- Closes the back of a robot's electronics housing and comes off for service.
- Datum: the housing's flat rear plane; heights are from the floor.
- The side walls turn in behind, covering 131 to 155 mm from the middle on both sides. Each has an M4 nut at 142 mm, height 474. Their top is at 490, their foot at 234.
- Above them stands a cover 124 mm wide, flush with the rear plane, with M4 nuts 40 mm to each side at height 502. The flap must tie it down.
- At the bottom, a tongue with two M4 nuts, 12 mm to each side, stands 18 mm behind the plane at height 357. Its face is 10 degrees from upright and runs outward toward the floor.
- Six 5 mm cables run down 5 mm behind the plane, from height 394, and leave below the flap.
- Knocks from balls and hands. Four a year.

The cables decide the shape: their outer sides lie 7.5 mm behind the rear plane, so a flat sheet would crush them. I bend the flap outward by 10 degrees at height 460. At 394 its inner face is then 11.6 mm out and clears the cables by 4 mm. The same slope brings it flat onto the tongue.

It is 1.52 mm 5052 sheet, which bends without cracking; one laser-cut blank with one shallow bend needs no tooling. The width of 300 mm covers the 262 mm opening and overlaps each side wall by 19 mm. The sloping part is 116 mm long and ends at height 346, below the tongue's screws, leaving the cables their way out.

A tab 112 mm wide rises 21 mm above the top edge, over the cover's rear wall, and takes its two screws. Six 4.5 mm holes in all hold the flap, so it stays put when hit at the middle of the bottom edge too. Its lower corners alone would not: they are 130 mm from the nearest screw, and a load on a free corner bends the sheet for good at about yield x thickness² / 3, here 193 x 1.52² / 3 = 150 N, which a hard knock exceeds. So each lower corner has one more 4.5 mm hole, 140 mm from the middle and 105 mm down the slope, to screw an M4 rubber buffer, 15 mm across and 15 mm high, to the inner face. The buffer meets the side wall after 2 mm and passes the knock on to it.

The lower corners also stand 20 mm out where hands knock against them. Square, they could cut, so they are rounded to 10 mm in the blank, and all edges are deburred.

CAD program (OpenSCAD, mm):

```openscad
// Rear flap.

$fn = 96;
eps = 0.01;

SIDES = [-1, 1];

PANEL_T = 1.52;
CLEAR_4 = 4.5;
LEDGE_Z = 490;
UPSTAND_H = 21;
FLAP_W = 300;
FLAP_BEND_Z = 460;
FLAP_L = 116;
FLAP_ANGLE = 10;
FLAP_SCREW = [142, 474];
STAY_SCREW = [12, 105];
BUFFER_SCREW = [140, 105];
CORNER_R = 10;  // each lower corner is rounded, and has a rubber buffer against the side wall
TIE_W = 112;  // the tab that ties the cover down, and its screws
TIE_SCREW_Y = 40;
COVER_SCREW_Z = LEDGE_Z + 12;

function polar(r, angle, centre = [0, 0]) = centre + r * [cos(angle), sin(angle)];

function arc(r, from, to, centre, steps = 6) =
    [for (i = [0:steps]) polar(r, from + (to - from) * i / steps, centre)];

// On the flap's inner face: x down it, z outward.
module on_flap() {
    translate([0, 0, FLAP_BEND_Z]) rotate([0, 90 - FLAP_ANGLE, 0]) children();
}

// The strip's section, bent at a radius of its thickness.
module section() {
    bend = [2 * PANEL_T, FLAP_BEND_Z + 2 * PANEL_T * tan(FLAP_ANGLE / 2)];
    end = polar(FLAP_L, FLAP_ANGLE - 90, [0, FLAP_BEND_Z]);
    polygon(concat(
        [[0, LEDGE_Z]],
        arc(2 * PANEL_T, 180, 180 + FLAP_ANGLE, bend),
        [end, polar(PANEL_T, FLAP_ANGLE, end)],
        arc(PANEL_T, 180 + FLAP_ANGLE, 180, bend),
        [[PANEL_T, LEDGE_Z]]
    ));
}

// What rounding takes off the lower corner at +y.
module corner_waste() {
    translate([FLAP_L - CORNER_R, FLAP_W / 2 - CORNER_R, -eps])
        linear_extrude(PANEL_T + 2 * eps)
            difference() {
                square(CORNER_R + 1);
                circle(CORNER_R);
            }
}

module screw_hole() {
    translate([0, 0, -eps]) cylinder(d = CLEAR_4, h = PANEL_T + 2 * eps);
}

difference() {
    union() {
        rotate([90, 0, 0]) linear_extrude(FLAP_W, center = true) section();
        translate([0, -TIE_W / 2, LEDGE_Z - eps]) cube([PANEL_T, TIE_W, UPSTAND_H + eps]);
    }

    // the two lower corners
    on_flap() {
        corner_waste();
        mirror([0, 1, 0]) corner_waste();
    }

    for (side = SIDES) {
        for (p = [FLAP_SCREW, [TIE_SCREW_Y, COVER_SCREW_Z]])
            translate([0, side * p[0], p[1]]) rotate([0, 90, 0]) screw_hole();
        on_flap()
            for (p = [STAY_SCREW, BUFFER_SCREW])
                translate([p[1], side * p[0], 0]) screw_hole();
    }
}
```
